- Closes the front of a grinder's work spindle, just behind the chuck, where coolant and grit fly.
- Datum: the front face of the bearing sleeve, on the spindle's axis.
- Sleeve: bore 80 mm, flange 130 mm across and 10 mm thick, with four 6.6 mm holes on a 116 mm circle. M6 threads follow in the workhead behind.
- The front bearing's outer ring, 80 mm across, ends 4 mm inside the sleeve. The cap is its axial stop, but must not touch it inside 71 mm, where the inner ring turns.
- The spindle's neck is 58 mm across and turns at up to 800 rpm. A 100 mm flange on it begins 14 mm in front of the datum.
- Two guard rings turn by hand on the sleeve's flange, bore 130.3 mm, flush with the datum. A felt pushes them forward, and the cap must keep them on.
- Axial grinding load: 100 N at most.
- 20 caps a year.

One turned ring does three jobs: it stops the bearing, seals the neck and retains the guard rings.

- **Stop:** a spigot 4 mm long reaches the bearing's outer ring. It is recessed to 71 mm, so it can't touch balls or inner ring.
- **Seal:** the bore is 58.5 mm, which leaves 0.25 mm round the neck, with two grooves of 63 mm in it. Such a labyrinth doesn't rub, so it neither heats nor wears. The spigot, 79.95 mm in the 80 mm bore, can lie at most 0.025 mm off centre, a tenth of that gap.
- **Retainer:** at 140 mm across, the flange overlaps the guard rings by almost 5 mm all round.

The flange is 12 mm thick and ends 2 mm before the spindle's flange. Its four M6 heads are sunk, and lie outside the 100 mm flange, where a key reaches them. The same screws draw the sleeve into the workhead.

C45, turned, drilled and blackened. The cap goes on from the spindle's tail, so it needs no split.

CAD program (CadQuery, mm):

```python
"""Work front cap. X runs along the spindle's axis toward the chuck; the datum, the sleeve's front face, lies at x = 323."""

import cadquery as cq

CLEARANCE, COUNTERBORE = 6.6, 11  # M6
WORK_BEARING = (50, 80, 16)
SLEEVE_FLANGE = (130, 323)
NOSE_X = (337, 347)

start, end = SLEEVE_FLANGE[1] - 4, NOSE_X[0] - 2

cap = (
    cq.Workplane("YZ", origin=(start, 0, 0))
    .circle((WORK_BEARING[1] - 0.05) / 2)
    .extrude(SLEEVE_FLANGE[1] - start)
    .union(cq.Workplane("YZ", origin=(SLEEVE_FLANGE[1], 0, 0)).circle(140 / 2).extrude(end - SLEEVE_FLANGE[1]))
    .faces("<X or >X")
    .edges()
    .chamfer(1)
)

# labyrinth
for d, low, high in [(58.5, start, end), (71, start, SLEEVE_FLANGE[1]), (63, 326, 328), (63, 330, 332)]:
    cap = cap.cut(cq.Workplane("YZ", origin=(low, 0, 0)).circle(d / 2).extrude(high - low))

# the screw heads seat 5 above the flange face
cap = (
    cap.copyWorkplane(cq.Workplane("YZ", origin=(end, 0, 0)))
    .polarArray(116 / 2, 45, 360, 4)
    .cboreHole(CLEARANCE, COUNTERBORE, end - (SLEEVE_FLANGE[1] + 5))
)

result = cap
```
